This wheel lets an earthing switch close at its springs' speed. A hand-driven pinion (14 straight teeth, module 4, 20°, 16 mm face, axes at 90°) turns it 90° by half a turn of its own. It sits loose on the 25 mm blade shaft and drives that shaft through an 8 mm cross pin, whose ends reach 20 mm from the axis. At 50° the springs pass dead centre and throw the shaft on to its own stops at 90°; the wheel mustn't hold it back. In opening, the wheel pulls the pin back past 50°, and the springs throw the shaft on to its stops at 0°.

From the cones' apex, the pin lies at 56.8 mm and the bearing bracket's face at 64 mm. A beam stands 75 mm from the wheel's axis. Seen from the bracket, closing is clockwise. With the blades open, the pin lies 62.6° clockwise of the pinion's axis, which a tooth gap must face.

It takes up to 200 N m. Condensation; 600 a year.

Two to one asks for 28 teeth, on a 112 mm pitch circle. The lost motion sits in the hub: two opposite windows in which the pin's ends can run 42° ahead. In closing the throw is 40°, so the shaft reaches its own stops before the pin meets the window's end. In opening it is 50°: the pin strikes the window's end 8° short of the stops and drives the wheel on, and with it the handle by 16°. The sum below leaves that blow out; it must be tried with the handle in, for the window's ends and for the operator's hand, before the wheel is released.

Teeth and windows are investment cast together, because windows that widen outward are awkward to mill. The alloy steel is quenched and tempered to 30 HRC, then the bore is ground to 25.08 mm to run on the shaft. Zinc protects the rest.

At 200 N m each pin end pushes with 200,000 / (2 × 16.3) = 6.1 kN on about 7.5 x 8 mm, or 100 MPa. The windows' ends are rounded to the pin's 4 mm radius to bed it. The hub is 41 mm across, just beyond the pin's ends.

The web thickens toward the hub at 22° to feed it in casting.

CAD program (build123d, mm):

```python
"""Bevel wheel. Loose on the blade shaft. It takes the shaft's pin to the springs' dead centre, and there lets it run ahead."""

from math import acos, cos, degrees, pi, radians, sin, tan
from build123d import *

BOTH = (-1, 1)
CUT = Mode.SUBTRACT
RUN = 0.08
HUB_L = 14
ROOT_R = 1  # in the inside corners of what is quenched
PLAY = 0.2  # along the axis: from hub to bracket, and on each side of the pin in its windows
DRIVE_X = 364
EARTH_D = 25
BEVEL_MODULE, BEVEL_TEETH, BEVEL_FACE, BEVEL_BACKLASH = 4, (14, 28), 16, 0.3
BEVEL_PIN, BEVEL_HUB_WALL, BEVEL_FILLET, BEVEL_WEB = 8, 8, 3, 22  # the web's slope
SWITCH_BRACKET_T = 5
SWITCH_BEARING_X = 295
LOST_MOTION = 42


def radial(centre, radius, angle):
    return (centre[0] + radius * cos(radians(angle)), centre[1] + radius * sin(radians(angle)))


def outline(*points):
    """A polygon; a third number rounds that corner."""
    with BuildSketch() as sketch:
        Polygon(*[p[:2] for p in points], align=None)
        for p in points:
            if len(p) > 2:
                fillet(sketch.vertices().sort_by_distance((p[0], p[1], 0))[0], p[2])
    return sketch.sketch


def half_section(*points):
    """The (radius, z) outline of a round piece."""
    return Plane.XZ * outline(*points)


def involute_flank(module, teeth, backlash, r, turn=0):
    """The point at radius r on a 20 degree involute tooth that is turned by so many pitches, from the pitch point, x outward."""
    radius, involute = module * teeth / 2, lambda a: tan(a) - a
    half = (pi * module / 2 - backlash) / (2 * radius) + involute(radians(20)) - involute(acos(min(radius * cos(radians(20)) / r, 1)))
    return radial((-radius, 0), r, degrees(half) + 360 * turn / teeth)


def tooth_gap(module, teeth, backlash):
    """The room between two cast teeth about its pitch point, with a fully rounded root."""
    points = [involute_flank(module, teeth, backlash, module * (teeth / 2 + 1.2 - 0.41 * k), -0.5) for k in range(6)]
    with BuildSketch() as sketch:
        with BuildLine():
            first, second = [Spline(*[(x, s * y) for x, y in points]) for s in BOTH]
            TangentArc(first @ 1, second @ 1, tangent=first % 1)
            Line(first @ 0, second @ 0)
        make_face()
    return sketch.sketch


def holes(d, *points):
    """Through holes along z."""
    with Locations(*(points or [(0, 0)])):
        Hole(d / 2)


WHEEL_END = DRIVE_X - SWITCH_BEARING_X - SWITCH_BRACKET_T - PLAY
BEVEL_WHEEL = (*BEVEL_TEETH[::-1], EARTH_D, WHEEL_END)
WHEEL_PIN = WHEEL_END - HUB_L / 2


def pitch_cone(teeth, mate):
    """The outer end of a bevel gear's pitch line, and the way from there to its tips."""
    pitch = Vector(BEVEL_MODULE * teeth / 2, 0, BEVEL_MODULE * mate / 2)
    return pitch, Vector(pitch.Z, 0, -pitch.X).normalized()


def bevel_casting(teeth, mate, bore, end):
    """Straight teeth that run out beyond the back cone; the apex of the cones lies at the origin."""
    pitch, outward = pitch_cone(teeth, mate)
    tip, under, small, large = pitch + outward * BEVEL_MODULE, pitch - outward * 2 * BEVEL_MODULE, 1 - BEVEL_FACE / pitch.length, 1.05
    dish, toe, heel, skirt = under * small, tip * small, tip * large, under * large
    with BuildPart() as gap:
        loft([Plane(pitch * k, outward, pitch) * tooth_gap(BEVEL_MODULE * k, teeth / outward.X, BEVEL_BACKLASH * k) for k in (small - 0.02, large + 0.02)], ruled=True)
    with BuildPart() as p:
        revolve(half_section((0, dish.Z), (dish.X, dish.Z, ROOT_R), *[(q.X, q.Z) for q in (toe, heel, skirt)], (skirt.X, end), (0, end)))
        with PolarLocations(0, teeth, 180 / teeth):
            add(gap.part, mode=CUT)
    return p.part


def bevel_back(teeth, mate, bore, end):
    """Back cone, web and hub of a bevel gear, as (radius, z). The wheel's web thickens toward the hub, which feeds it."""
    (pitch, outward), hub = pitch_cone(teeth, mate), bore / 2 + BEVEL_HUB_WALL
    rim, back = pitch + outward * 2 * BEVEL_MODULE, pitch - outward * 2.25 * BEVEL_MODULE
    slope = tan(radians(BEVEL_WEB)) if teeth > mate else -outward.Z / outward.X
    return [(rim.X, rim.Z), (back.X, back.Z), (hub, back.Z + (back.X - hub) * slope, BEVEL_FILLET), (hub, end)]


def bevel_gear(teeth, mate, bore, end, fit):
    casting, back = bevel_casting(teeth, mate, bore, end), bevel_back(teeth, mate, bore, end)
    with BuildPart() as p:
        add(casting)
        revolve(half_section(*back, (back[0][0] + 10, end), (back[0][0] + 10, back[0][1])), mode=CUT)
        holes(bore + fit)
    return p.part


def pin_windows():
    """The room in which each end of the blade shaft's pin swings; both widen outward."""
    half = BEVEL_PIN / 2 + PLAY
    flank = [radial(radial((0, 0), r, 90 - LOST_MOTION / 2), BEVEL_PIN / 2, -LOST_MOTION / 2) for r in (EARTH_D / 2 - 1.5, 4 * EARTH_D)]
    with BuildPart() as p:
        extrude(Pos(0, 0, WHEEL_PIN) * outline(*flank, *[(-x, y) for x, y in flank[::-1]]), half, both=True)
        fillet(p.edges().filter_by(Axis.X, reverse=True).filter_by(Axis.Z, reverse=True), BEVEL_PIN / 2)
    return [Rot(0, 0, turn) * p.part for turn in (0, 180)]


gear, windows = bevel_gear(*BEVEL_WHEEL, RUN), pin_windows()
with BuildPart() as p:
    add(gear)
    add(windows, mode=CUT)

result = p.part
```
